Two skids, one on each side, carry a spraying drone on the ground. Each joins a pair of legs and holds a soft pad at either end. Datum: the skid's middle.

- Legs: leaning 19° from upright, at 68 mm to either side of the middle, each held by a clamp with a round 20 mm bore. An M3 cross bolt at each leg, square to leg and skid, keeps the skid from turning or sliding.
- Pads: 32 mm outside and 76 mm long, with a blind bore of 18.8 mm, 71 mm deep. Only they touch flat ground.
- So that the craft stands on slopes, each pad's middle must lie at least 220 mm from the datum.
- Hard landing: 400 N on one skid, shared by its two pads.
- Mud, crop chemicals, washing.
- 4,000 a year.

Clamps and pads both ask for a round 20 mm bar, and bending sizes it. Half the landing load, 200 N, acts on each pad. I make the skid 530 mm long, which puts the pads' middles 232 mm out, or 164 mm beyond the legs. The moment is 200 × 0.164 = 33 N m.

A 20 × 1 mm tube has a section modulus of 270 mm³, so it sees 122 MPa, under half the yield of 6061-T6. Solid bar would be stronger than needed and more than five times as heavy.

The two 3.4 mm cross holes lie at the legs, where the moment is full. But they run only 19° off level, where the bending stress is a third of its peak, so they cost little strength.

It is sawn from stock tube, drilled in a jig and anodised against mud and chemicals. The pads stretch over the plain ends.

CAD program (CadQuery, mm):

```python
"""Skid, along z from one end: the brief's datum, its middle, lies at z = 265. The cross bolts run along x."""

import cadquery as cq

LEG_D = 20
LEG_WALL = 1
LEG_X = 68
SKID_L = 530

SKID_HOLES = [SKID_L / 2 - LEG_X, SKID_L / 2 + LEG_X]

skid = cq.Workplane("XY").circle(LEG_D / 2).circle(LEG_D / 2 - LEG_WALL).extrude(SKID_L)

cross_bolts = (
    cq.Workplane("YZ")
    .pushPoints([(0, z) for z in SKID_HOLES])
    .circle(3.4 / 2)
    .extrude(LEG_D, both=True)
)

result = skid.cut(cross_bolts)
```
